The spindle is the rotating neck between a robot's elbow and its forearm, and its weight counts, since it hangs far from the shoulder. Zero is the front face of a steel bearing ring (Ø100 to Ø114) that it must clamp, forward positive: behind lies a hub with a Ø46 bore, its face at −0.5, and a reducer with eight M8 threads on Ø74 at −30; a Ø130 seal runs from +5 to +15; a fixed collar of about Ø150 bore surrounds it up to +37, and the heads of the collar's twelve M8 screws, on Ø172, stand up to +45; a Ø6 setting pin comes in radially at +23; and the forearm bolts on at +67 with a Ø100 pilot 5 long, sixteen M6 screws on Ø140 and a Ø6 pin at radius 68. A Ø32 cable sleeve with four M4 screws on Ø46 is fitted from the front. It carries 2,300 N m of tilt and 216 N m of twist, in coolant mist, and 150 are needed yearly.

Weight and clamping pressure pull in different directions. Eight M8 at 25 kN press 200 kN onto a ring of about 2,350 mm², or 85 MPa, and about 360 MPa under the screw heads, so I take 7075-T6. It weighs about 1.8 kg, where steel would weigh 5. The neck in front of the seal is painted against the mist.

I turn it as a cup. The floor, up to +17, takes the heads of the M8 screws and the flange of the cable sleeve. The barrel round it is Ø130 outside and Ø100 inside, and 2,300 N m over 140,000 mm³ is 16 MPa there. The cup's bore doubles as the forearm's pilot seat, so one diameter does two jobs.

From +39 the outside grows to Ø156, which clears the collar by 2 mm and its screw heads by 1.5 mm, and gives the M6 threads their metal. A short spigot enters the hub's bore. Spigot, clamping face and seal track are cut in one chucking, so that they run true. Bare, the track would have about 150 HB, where a seal's lip wants 45 HRC, or about 430 HB; the lip would wear a groove and let the mist into the bearing. So I have the Ø130 hard-anodised 0.05 mm thick from +3 to +18, and polished: the oxide resists wear as hardened steel does. All else is masked, so that spigot, clamping face, pilot seat, threads and pin holes keep their size. Half of the layer grows outward, so the track is turned 0.05 mm smaller in diameter first.

CAD program (CadQuery, mm):

```python
"""J4 spindle, on the axis that rolls the forearm. The bearing ring's front face, the brief's zero, lies at z = 245; +z is forward."""

import math
import cadquery as cq

PITCH = {4: 0.7, 6: 1}
TAP_DRILL = {4: 3.3, 6: 5}
CLEARANCE = {8: 9}
LEAD_IN = 0.6  # chamfer of bores and spigots
SLIP = 0.02
AXIS = [(0, 0)]


def polar(radius, angle):
    return radius * math.cos(math.radians(angle)), radius * math.sin(math.radians(angle))


def circle(d, count, start=0):
    return [polar(d / 2, start + 360 * k / count) for k in range(count)]


J4_BORE = 46
J4_BEARING_TOP = 245
J4_SEAL_BORE, J4_SLEEVE_SEAL_BORE = 130, 32
J4_BEARING_SHOULDER = 114
SPINDLE_SPIGOT = 5
J4_OUT_SIZE, J4_OUT_HEAD = 8, 262
J4_COLLAR_HEAD = 282
SPINDLE_D = 156
SPINDLE_NOSE = J4_BEARING_TOP - SPINDLE_SPIGOT
J4_ZERO = 268
TUBE_REAR = 312
TUBE_PILOT_D = 100
END_FLANGE = 20
RIBS = 8
RIB_CLOCK = 180 / RIBS
TUBE_DOWEL_D, TUBE_DOWEL_LENGTH = 6, 16
SPINDLE_SECTION = [  # finished sizes; the seal's track, from z = 248 to 263, is hard-anodised 0.05 thick and polished, with all else masked
    (J4_SLEEVE_SEAL_BORE / 2, SPINDLE_NOSE),
    (J4_BORE / 2 - SLIP, SPINDLE_NOSE, LEAD_IN),
    (J4_BORE / 2 - SLIP, J4_BEARING_TOP),
    (J4_BEARING_SHOULDER / 2, J4_BEARING_TOP),
    (J4_BEARING_SHOULDER / 2, J4_BEARING_TOP + 1),
    (J4_SEAL_BORE / 2 - SLIP, J4_BEARING_TOP + 1, 1.5),
    (J4_SEAL_BORE / 2 - SLIP, J4_COLLAR_HEAD + 2),
    (SPINDLE_D / 2, J4_COLLAR_HEAD + 2, 1),
    (SPINDLE_D / 2, TUBE_REAR, 1),
    (TUBE_PILOT_D / 2, TUBE_REAR, LEAD_IN),
    (TUBE_PILOT_D / 2, J4_OUT_HEAD, 2),
    (J4_SLEEVE_SEAL_BORE / 2, J4_OUT_HEAD, LEAD_IN),
]


def chamfered(points):
    """The corners of a section, with each third number turned into a chamfer."""
    out = []
    for before, corner, after in zip(points[-1:] + points[:-1], points, points[1:] + points[:1]):
        if len(corner) == 2:
            out.append(corner)
            continue
        for other in (before, after):
            share = corner[2] / math.dist(corner[:2], other[:2])
            out.append(tuple(c + (o - c) * share for c, o in zip(corner[:2], other[:2])))
    return out


def level(z):
    return cq.Workplane("XY", origin=(0, 0, z))


def radial(radius, angle, z):
    """A workplane that faces outward, at a radius from the axis."""
    return cq.Workplane(cq.Plane(origin=(*polar(radius, angle), z), xDir=(0, 0, 1), normal=(*polar(1, angle), 0)))


def tap(body, size, length, at, head, joint):
    """Holes for socket screws: their heads bear at `head`, and their thread takes hold at `joint`.
    Threads are plain, over a tap drill that runs two pitches on."""
    thread = joint - head + math.ceil(length + 1.5 * PITCH[size])
    return (
        body.copyWorkplane(level(joint))
        .pushPoints(at)
        .cboreHole(TAP_DRILL[size], size, thread, thread + 2 * PITCH[size])
    )


spindle = cq.Workplane("XZ").polyline(chamfered(SPINDLE_SECTION)).close().revolve(360, (0, 0), (0, 1))

# reducer screws
spindle = (
    spindle.copyWorkplane(level(J4_OUT_HEAD))
    .pushPoints(circle(74, 8))
    .hole(CLEARANCE[J4_OUT_SIZE], J4_OUT_HEAD - J4_BEARING_TOP)
)

# sleeve screws
spindle = tap(spindle, 4, 12, circle(46, 4, 45), J4_OUT_HEAD + 4, J4_OUT_HEAD)

# tube screws
spindle = tap(spindle, 6, 35, circle(140, 2 * RIBS, RIB_CLOCK / 2), TUBE_REAR + END_FLANGE - 2, TUBE_REAR)

# tube dowel
spindle = (
    spindle.copyWorkplane(level(TUBE_REAR))
    .pushPoints([polar(68, RIB_CLOCK)])
    .hole(TUBE_DOWEL_D - 0.02, TUBE_DOWEL_LENGTH / 2 + 1)
)

# tommy bar hole
spindle = spindle.copyWorkplane(radial(SPINDLE_D / 2, RIB_CLOCK, TUBE_REAR - 21)).pushPoints(AXIS).hole(8, 7)

# zero pin hole
spindle = spindle.copyWorkplane(radial(J4_SEAL_BORE / 2, 180, J4_ZERO)).pushPoints(AXIS).hole(6, 9)

result = spindle
```
